The rear of a spring balancer's iron barrel has a 90 mm opening, through which the nut on its rod can be reached, and this piece closes it against dust and fingers. The barrel offers a flat, machined face 184 mm across; about its centre lie four M8 threads on a 146 mm circle, at 45° to a pair of M16 service threads on a 136 mm circle, which must be covered too. Inside, the moving rod comes to within 13 mm of the face, no spring force reaches the cover, and it comes off for service; 1,500 are needed a year.

Nothing presses on this cover, so a flat disc is enough. It is laser-cut from 6 mm S235 plate, tumbled to take off the sharp edges and painted.

Flat plate also keeps the inside clear: the rod's end stays 13 mm away, where a plug with a spigot could be hit.

The disc is 176 mm across. It covers the service threads, which reach out to 76 mm from the centre, and stays 4 mm inside the edge of the machined face, so it lies on metal all round. Four 9 mm holes take the M8 screws and leave 10.5 mm of plate outside them. There is no seal groove, as the cover only has to keep dirt and hands out.

CAD program (build123d, mm):

```python
"""Barrel cap."""

import math
from build123d import *

def polar(radius, angle):
    return radius * math.cos(math.radians(angle)), radius * math.sin(math.radians(angle))


def bolt_circle(d, count, start=0):
    return [polar(d / 2, start + 360 * k / count) for k in range(count)]


CLEARANCE = {4: 4.5, 5: 5.5, 6: 6.6, 8: 9, 10: 11, 12: 13.5, 16: 17.5, 20: 22}
CAP_BOLTS = bolt_circle(146, 4, 45)
CAP_D, CAP_T = 176, 6

with BuildPart() as cap:
    with BuildSketch():
        Circle(CAP_D / 2)
        with Locations(*CAP_BOLTS):
            Circle(CLEARANCE[8] / 2, mode=Mode.SUBTRACT)
    extrude(amount=CAP_T)

result = cap.part
```
